We need 60,000 a year of a joint between two lengths of acid dip tube. The tubes are HDPE, Ø16 to 16.15 outside and Ø13 inside, sawn square. The user pushes them in by hand, and the joint must seal without tools or glue and carry the tubes hanging below it. It must not narrow the bore.

The tube ends are to stop 2 mm apart, 1 mm either side of the joint's middle. Joint and tubes go in and out through container necks as small as 46 mm, and mustn't catch on the neck's edge in either direction. The joint hangs in dilute acid at 0 to 40 °C.

A rubber ring in each end would seal, but it adds two parts and two grooves to every joint. A self-holding taper does the job in one PP moulding. Each socket is 22 mm deep and narrows at 0.5° a side to Ø15.75, so a Ø16 tube is squeezed over its last 14 mm. The outer 2 mm open to Ø16.4 as a lead-in.

In the middle a 2 mm ledge stops both tubes. Its hole matches their Ø13 bore, so the flow meets no step.

The barrel is Ø20.5 at the waist. Four fins, 2 mm thick, stand out to Ø28.5 there and slope away to nothing toward both ends. They steer the joint past a neck's edge whether it is going in or out, but they run out 5 mm short of the barrel's ends. Left square, each end would be a shoulder, Ø19.7, about 1.8 mm proud of the tube, and would meet the edge before any fin does. So the last 5 mm of each end are bevelled at the fins' slope to Ø17 outside, and the mouth is Ø16.4, which leaves a rim only 0.5 mm proud and still lets in a Ø16.15 tube.

Both halves are alike and drafted from the waist, so a straight-pull mould parts there and either end fits either tube.

The part in FreeCAD (millimetres):

```python
"""Tube connector."""

import FreeCAD as App
import Part
from FreeCAD import Vector
from math import radians, tan

WALL, RIB, DRAFT = 3, 2, 0.5
TUBE_D = 16
TUBE_WALL = 1.5
SOCKET_D = 20.5
SOCKET_L = 22
SOCKET_GRIP = 0.25


def polygon(points):
    """A flat face bounded by straight lines through points."""
    return Part.Face(Part.makePolygon(points + points[:1]))


def turned(*corners):
    """A solid of revolution about z through corners (radius, height)."""
    profile = polygon([Vector(r, 0, z) for r, z in corners])
    return profile.revolve(Vector(0, 0, 0), Vector(0, 0, 1), 360)


def drafted(d, start, end, draft):
    """A round boss, d across at height start, that narrows toward end."""
    length = abs(end - start)
    return turned((0, start), (d / 2, start), (d / 2 - length * tan(radians(draft)), end), (0, end))


def cross(d, t, height, taper):
    """Four ribs, d across; the pair along y is drafted."""
    tip = t / 2 - d / 2 * tan(radians(DRAFT))
    lean = height * tan(radians(taper))
    along_x = polygon([
        Vector(-d / 2, -t / 2, 0),
        Vector(-d / 2, t / 2, 0),
        Vector(-d / 2, t / 2 - lean, height),
        Vector(-d / 2, lean - t / 2, height),
    ]).extrude(Vector(d, 0, 0))
    plan = polygon([
        Vector(x, y, 0)
        for x, y in [(t / 2, 0), (tip, d / 2), (-tip, d / 2), (-t / 2, 0), (-tip, -d / 2), (tip, -d / 2)]
    ])
    # two leaning prisms share a rib that thins from both sides
    along_y = plan.extrude(Vector(-lean, 0, height)).common(plan.extrude(Vector(lean, 0, height)))
    return along_x.fuse(along_y)


def tube_socket():
    """A self-holding taper behind a lead-in: the dip tube's end wedges and seals in it."""
    r, mouth = (TUBE_D - SOCKET_GRIP) / 2, SOCKET_L - RIB
    return turned((0, 0), (r, 0), (r + mouth * tan(radians(DRAFT)), mouth), ((TUBE_D + 0.4) / 2, SOCKET_L), (0, SOCKET_L))


end, fin = RIB / 2 + SOCKET_L, SOCKET_D / 2 + 4
envelope = turned((0, 0), (fin, 0), (fin - 0.1, WALL), (TUBE_D / 2 + 0.5, end), (0, end))
shoulder = [e for e in envelope.Edges if all(abs(v.Z - WALL) < 1e-6 for v in e.Vertexes)]
envelope = envelope.makeFillet(5, shoulder)

# its fins guide the joint through the neck, and their slope bevels the barrel's ends
half = cross(2 * SOCKET_D, RIB, end, 1).fuse(drafted(SOCKET_D, 0, end, 1))
half = half.common(envelope)
half = half.cut(tube_socket().translated(Vector(0, 0, RIB / 2)))
half = half.cut(drafted(TUBE_D - 2 * TUBE_WALL, 0, end, -2))
connector = half.fuse(half.mirror(Vector(0, 0, 0), Vector(0, 0, 1))).removeSplitter()

result = connector
Part.show(result)
```
